A steering servo sits inside the drone's tail on a removable cover in the lower skin. We need the frame that the cover screws to.

Datum is the bay's middle, in the plane through the skin's outer face at the cover's front and rear edges. Between them the skin bulges about 0.5 mm beyond that plane. The cover is 66 mm along the span by 59 mm along the chord, 2.4 mm thick at those two edges, and must lie flush. Its four M3 countersunk screws are on 57 x 45 mm. They need M3 heat-set inserts 4 mm long, of the kind made for a 4 mm hole, starting 3 mm deep. The servo and its posts need a clear opening of 48 x 55 mm. The skin is 0.4 mm thick and slightly curved along the chord; the frame is bonded to its inside. A rib stands 42 mm from the middle on one side.

The servo's rod can pull 86 N along the chord, about 16 mm outside the skin. Rain runs over the cover. 120 a year.

The skin is far too thin to hold screws, so the frame has to spread the servo's pull over a wide glue face and give the cover a firm seat. One side follows the curved skin and the other needs bosses, which suits printing in nylon powder.

Outside it is 84 x 69 mm. The 84 mm just reaches the rib. The rim round the cover is over 8 mm wide on three sides for bonding, and 1.4 mm at the front.

The recess is 66.6 x 59.6 mm and 2.4 mm deep, so the cover sits flush with 0.3 mm round it. Below it a 2 mm ledge surrounds the 48 x 55 opening. The ledge is 9.3 mm wide at the sides, where the screws are, and 2.3 mm at front and rear.

Four bosses, 8.6 mm in diameter, reach 8.5 mm deep. Their 4 mm holes take the inserts and leave room for the screw tips.

The model, in CadQuery:

```python
"""Tail servo frame. From the datum, z runs inward, y forward and x along the span."""

import math
import cadquery as cq

SKIN = 0.4
RIM = 0.09  # half the glue line between an upper and a lower skin
GLUE = 0.15
SEAM = 0.3  # gap round the cover
TRIM_R = 3  # inside corners that the router leaves
COVER_T = 2.4
COVER_SEAT = 4.4
INSERT_SINK = 3
BOSS_D = 9
BOSS_H = 8.5
EDGE = 0.35  # each skin's thickness at the trailing edge
FLAP = 65
RUDDER_S = 281
SERVO_Y = 62
SERVO_L = 35.5
SERVO_SHAFT = 9
BAY_X, BAY, BAY_COVER, BAY_SCREWS, BAY_FRAME = 18, (48, 55), (66, 59), (57, 45), (42, 38, 31.2)  # a servo's bay: its middle beside the arm; frame: half width, rear, front
TAIL_Z = 775.5
TAIL_CHORD = 235
TAIL_ROOT_CHORD = 260
TAIL_SLOPE = 39
TAIL_BEND = 110
TAIL_FOIL = {side: (0.04, 0.76, 0.08, 0.085) for side in (1, -1)}
BOOM_Z = 418


def wedge(foil, side, y, inset=0.0):
    """Height of the flat rear part of an aerofoil."""
    return side * (RIM + EDGE + foil[side][3] * y - inset)


def poles(foil, chord, side, inset=0.0):
    """Control points (y, z) of one side of an aerofoil, from its nose to the wedge."""
    nose, crown_at, crown, _ = foil[side]
    front = [(chord - inset, 0 if inset else side * RIM), (chord - inset, side * (nose * chord - 0.7 * inset)), (crown_at * chord, side * (crown * chord - 1.1 * inset))]
    return front + [(y, wedge(foil, side, y, inset)) for y in (0.45 * chord, FLAP + 5)]


def blend(points, shares):
    """Control points merged pair by pair, once for each share."""
    for t in shares:
        points = [(a[0] + (b[0] - a[0]) * t, a[1] + (b[1] - a[1]) * t) for a, b in zip(points, points[1:])]
    return points[0]


def foil_t(points, y):
    """How far along one side of an aerofoil y lies."""
    low, high = 0, 1
    for _ in range(30):
        t = (low + high) / 2
        low, high = (t, high) if blend(points, [t] * 4)[0] > y else (low, t)
    return t


def foil_z(foil, chord, side, y, inset=SKIN + GLUE):
    """Height of an aerofoil at y."""
    points = poles(foil, chord, side, inset)
    return blend(points, [foil_t(points, y)] * 4)[1]


TAIL_DROP = TAIL_Z - BOOM_Z
TAIL_PANEL_L = TAIL_DROP / math.sin(math.radians(TAIL_SLOPE)) - TAIL_BEND * math.tan(math.radians(TAIL_SLOPE / 2))


def tail_chord(s):
    """The chord at s from the boom along the sloping panel."""
    return TAIL_ROOT_CHORD + (TAIL_CHORD - TAIL_ROOT_CHORD) * s / TAIL_PANEL_L


BAY_Y = SERVO_Y + SERVO_L / 2 - SERVO_SHAFT  # the servo's middle, ahead of the hinge: its case points forward in the tail
BAY_CHORD = tail_chord(RUDDER_S - BAY_X)


def bay_place(foil):
    """The cover's middle, seen from the hinge."""
    rear, front = (foil_z(foil, BAY_CHORD, -1, FLAP + BAY_Y + end * BAY_COVER[1] / 2, 0) - wedge(foil, 1, FLAP) for end in (-1, 1))
    tilt = math.degrees(math.atan((front - rear) / BAY_COVER[1]))
    return cq.Location(cq.Vector(0, BAY_Y, (rear + front) / 2), cq.Vector(1, 0, 0), tilt)


def bay_room(foil, inset):
    """The room inside the skins, seen from the cover's middle."""
    upper, lower = (poles(foil, BAY_CHORD, side, inset) for side in (1, -1))
    room = (
        cq.Workplane("YZ", origin=(-50, -FLAP, -wedge(foil, 1, FLAP)))
        .bezier(upper)
        .lineTo(FLAP, wedge(foil, 1, FLAP, inset))
        .lineTo(FLAP, wedge(foil, -1, FLAP, inset))
        .lineTo(*lower[-1])
        .bezier(lower[::-1])
        .close()
        .extrude(100)
    )
    return cq.Workplane(obj=room.val().moved(bay_place(foil).inverse))


half, rear, front = BAY_FRAME

bosses = (
    cq.Workplane(origin=(0, 0, INSERT_SINK))
    .rarray(*BAY_SCREWS, 2, 2)
    .circle((BOSS_D - 0.4) / 2)
    .extrude(BOSS_H - INSERT_SINK)
)
cover = (
    cq.Workplane()
    .box(BAY_COVER[0] + 2 * SEAM, BAY_COVER[1] + 2 * SEAM, 2 * COVER_T)
    .edges("|Z")
    .fillet(TRIM_R + SEAM)
)
window = cq.Workplane().box(*BAY, 2 * BOSS_H).edges("|Z").fillet(TRIM_R)
holes = cq.Workplane().rarray(*BAY_SCREWS, 2, 2).circle(4 / 2).extrude(BOSS_H)

result = (
    cq.Workplane(origin=(0, (front - rear) / 2, COVER_SEAT - 8))
    .box(2 * half, rear + front, 8, centered=(True, True, False))
    .edges("|Z")
    .fillet(TRIM_R)
    .intersect(bay_room(TAIL_FOIL, SKIN + GLUE))
    .union(bosses)
    .cut(cover)
    .cut(window)
    .cut(holes)
)
```
